A cleanroom air shower has HEPA filters and pre-filters, each standing against flat steel sheet. This part keeps a filter from shifting sideways, with one at each side of it. One design must serve both kinds.

- HEPA filter: 610 mm wide, on 2 mm sheet. The locating faces lie 307.5 mm either side of its centre. A foam gasket holds its frame 6 mm off the sheet, and 4.2 mm once squeezed.
- Pre-filter: 700 mm long and 20 mm deep, directly on 1.2 mm sheet. The locating faces lie 350.5 mm either side of its centre.
- Free sheet: 30 mm outward from each face, and 130 mm above and below mid-height.
- Height off the sheet: 14 mm at most.
- Load: the HEPA filter weighs 4.3 kg. Allow all of it, 43 N, sideways in case a cabinet is laid down.
- Surroundings: indoor air, −5 to 45 °C.
- Quantity: 1,600 a year.

Both filters need only a low upright face on flat sheet, so one small angle does for both. It is 80 mm long with two 13 mm legs, laser cut and folded from 1.2 mm DC01.

The height comes from the HEPA filter. Its frame starts 6 mm off the sheet, so a 13 mm leg catches 7 mm of it when the filter is first put in, and 8.8 mm once the gasket is squeezed. It also covers 13 of the pre-filter's 20 mm, and stays below the 14 mm limit.

The other leg lies flat on the sheet, pointing away from the filter, and is spot welded there. The angle is then powder coated together with its sheet.

If the whole 43 N pushes at the leg's top edge, the bend sees 43 × 11.8 = 507 N mm. Over 80 × 1.2² / 6 = 19.2 mm³ that is 26 MPa, which is low for mild steel.

The model, in FreeCAD:

```python
"""Filter stop."""

import math
import FreeCAD as App
import Part
from FreeCAD import Vector

T = 1.2
FILTER_STOP = (80, 13)


def folded_angle(length, foot, leg):
    """An angle along y, with its foot toward +x and its leg toward +z."""
    y = -length / 2
    inside = T
    outside = inside + T
    # both arcs of the bend are centred on (outside, outside)
    mid_out = outside - outside * math.sqrt(0.5)
    mid_in = outside - inside * math.sqrt(0.5)

    outer_bend = Part.Arc(Vector(0, y, outside), Vector(mid_out, y, mid_out), Vector(outside, y, 0))
    inner_bend = Part.Arc(Vector(outside, y, T), Vector(mid_in, y, mid_in), Vector(T, y, outside))
    section = Part.Wire([
        Part.LineSegment(Vector(0, y, leg), Vector(0, y, outside)).toShape(),
        outer_bend.toShape(),
        Part.LineSegment(Vector(outside, y, 0), Vector(foot, y, 0)).toShape(),
        Part.LineSegment(Vector(foot, y, 0), Vector(foot, y, T)).toShape(),
        Part.LineSegment(Vector(foot, y, T), Vector(outside, y, T)).toShape(),
        inner_bend.toShape(),
        Part.LineSegment(Vector(T, y, outside), Vector(T, y, leg)).toShape(),
        Part.LineSegment(Vector(T, y, leg), Vector(0, y, leg)).toShape(),
    ])
    return Part.Face(section).extrude(Vector(0, length, 0))


length, leg = FILTER_STOP

result = folded_angle(length, leg, leg)
Part.show(result)
```
